Each of a micro servo's two control cables is tied to one of these, and it sets the cable's length. It screws into a nylon barrel with an M2 thread. From the barrel's end face the thread runs 4 mm deep and then opens into a slot, where the tip may reach 5.6 mm from that face.

A 1.6 mm thick M2 nut must lock it against the barrel, both fully home and backed out by 2 mm. The cable is up to 0.8 mm thick, with a design pull of 12.6 N; it must not chafe. Models are stored damp. 200,000 a year are needed.

Nearly everything here is round, so I turn it from free-cutting brass bar, which also resists damp, then mill the flat tip and drill the eye.

The M2 thread is 6.3 mm long. Fully home, 4.6 mm of it lies inside the barrel's face and 1.7 mm outside, just enough for the nut. Backed out by 2 mm, 2.6 mm still holds. Its root is about 1.5 mm across, so 12.6 N gives 7 MPa.

Behind the thread a 1.7 mm neck swells into a 3 mm body that fingers can turn. The last 3.2 mm is milled to a blade 1.3 mm thick, so that the cable makes a short, tight loop through it. The eye is 1 mm, which passes the 0.8 mm cable, and is countersunk to 1.3 mm on both sides to take off the edge that would chafe it. The tip is a full dome, with 1 mm of brass beyond the eye.

The part in CadQuery (millimetres):

```python
"""Coupler. The thread's tip is the origin and the axis is Z; the eye runs along X."""

import cadquery as cq

LEAD_IN = 0.3
THREAD_D = 2
THREAD_PITCH = 0.4
COUPLER_LENGTH, SHANK_LENGTH, NECK_D, NECK_END, BODY_START, BODY_D = 15.5, 6.3, 1.7, 7.5, 8.9, 3
BLADE_START, BLADE_THICK, EYE_AT, EYE_D, EYE_SINK_D = 12.3, 1.3, 14, 1, 1.3

thread_r, neck_r, body_r, dome = THREAD_D / 2, NECK_D / 2, BODY_D / 2, COUPLER_LENGTH - BODY_D / 2

coupler = (
    cq.Workplane("XZ")
    .moveTo(0, 0)
    .lineTo(thread_r - LEAD_IN, 0)
    .lineTo(thread_r, LEAD_IN)
    .lineTo(thread_r, SHANK_LENGTH)
    .lineTo(neck_r, SHANK_LENGTH + THREAD_PITCH)
    .lineTo(neck_r, NECK_END)
    .tangentArcPoint((body_r, BODY_START), relative=False)
    .lineTo(body_r, dome)
    .tangentArcPoint((0, COUPLER_LENGTH), relative=False)
    .close()
    .revolve(360, (0, 0, 0), (0, 1, 0))
)

blade_sides = (
    cq.Workplane("XY", origin=(0, 0, BLADE_START))
    .pushPoints([(side * (BLADE_THICK + BODY_D) / 2, 0) for side in (-1, 1)])
    .rect(BODY_D, 2 * BODY_D)
    .extrude(COUPLER_LENGTH)
)
coupler = coupler.cut(blade_sides)

for side in (-1, 1):
    eye_plane = cq.Plane(origin=(side * BLADE_THICK / 2, 0, EYE_AT), xDir=(0, 1, 0), normal=(side, 0, 0))
    coupler = (
        coupler.copyWorkplane(cq.Workplane(eye_plane))
        .pushPoints([(0, 0)])
        .cskHole(EYE_D, EYE_SINK_D, 90, depth=BLADE_THICK)
    )

result = coupler
```
